- Needed: a prop under the overhanging top rail of a robot frame, at each of its four quarters.
- Datum: where the outer face of an upright post meets the underside of the rail. Post and rail are 30 mm square steel tube with 3 mm walls, in one plane and at right angles.
- A suspension damper pushes the rail upward 325 mm out from the datum, with up to 810 N in a jolt.
- The space below the rail is free for 225 mm down the post and 250 mm along the rail, measured on the prop's centre line.
- The frame is coated in one piece after joining, and then lives outdoors.
- Yearly number: 80.

Without a prop the rail would be a 325 mm cantilever: 810 N x 325 mm is 263 Nm, about 105 MPa in the tube, and it would flex to match. A prop at 45 degrees that meets the rail 220 mm out leaves an overhang of 105 mm and about 34 MPa.

Since the damper pushes up, the prop itself is in tension. Taking moments about the post, it carries roughly 1,700 N, only some 5 MPa in a 30 x 30 x 3 tube. I use that section because it matches the width of post and rail, so the welds run flat along both sides.

Both ends are mitred at 45 degrees, 311 mm apart on the centre line. The welds close the tube at each end, so it needs a vent: a 3.4 mm hole in the middle of the lower face lets out hot gas. By itself, though, it cannot drain the half of the tube below it, where some 80 ml of wash water or spray would stand and rust the bare inside. So a second hole of 5 mm in that face, 15 mm from its lower tip, lets out all but 1 or 2 ml. The 3.4 mm hole then lets air in, without which so small a drain would hold its water.

CAD program (CadQuery, mm):

```python
"""Frame brace. Props a top rail, which carries a damper out beyond the post.

Drawn lying along X, with the middle of its centre line at the origin, not at the corner of post and rail.
In place, +X runs up to the rail, and +Y faces down and away from the post.
"""

from math import hypot
import cadquery as cq

TUBE, TUBE_WALL, TUBE_R = 30, 3, 4
VENT_D, BRACE_RISE = 3.4, 220
DRAIN_D, DRAIN_IN = 5, 15  # the drain's middle lies that far from the lower tip
BRACE_L = hypot(BRACE_RISE, BRACE_RISE)


def box_tube(size, length):
    inner = size - 2 * TUBE_WALL
    bore = cq.Workplane("XY").box(length, inner, inner).edges("|X").fillet(TUBE_R - TUBE_WALL)
    return cq.Workplane("XY").box(length, size, size).edges("|X").fillet(TUBE_R).cut(bore)


def mitred_tube(length):
    mitre = (
        cq.Workplane("XY")
        .polyline([
            (-length / 2 + TUBE, -TUBE),
            (length / 2 - TUBE, -TUBE),
            (length / 2 + TUBE, TUBE),
            (-length / 2 - TUBE, TUBE),
        ])
        .close()
        .extrude(TUBE, both=True)
    )
    return box_tube(TUBE, length + 2 * TUBE).intersect(mitre)


# both holes go through the +Y wall only
vent = cq.Workplane("XZ").circle(VENT_D / 2).extrude(-TUBE)
drain = (
    cq.Workplane("XZ")
    .center(DRAIN_IN - (BRACE_L + TUBE) / 2, 0)
    .circle(DRAIN_D / 2)
    .extrude(-TUBE)
)

brace = mitred_tube(BRACE_L).cut(vent).cut(drain)

result = brace
```
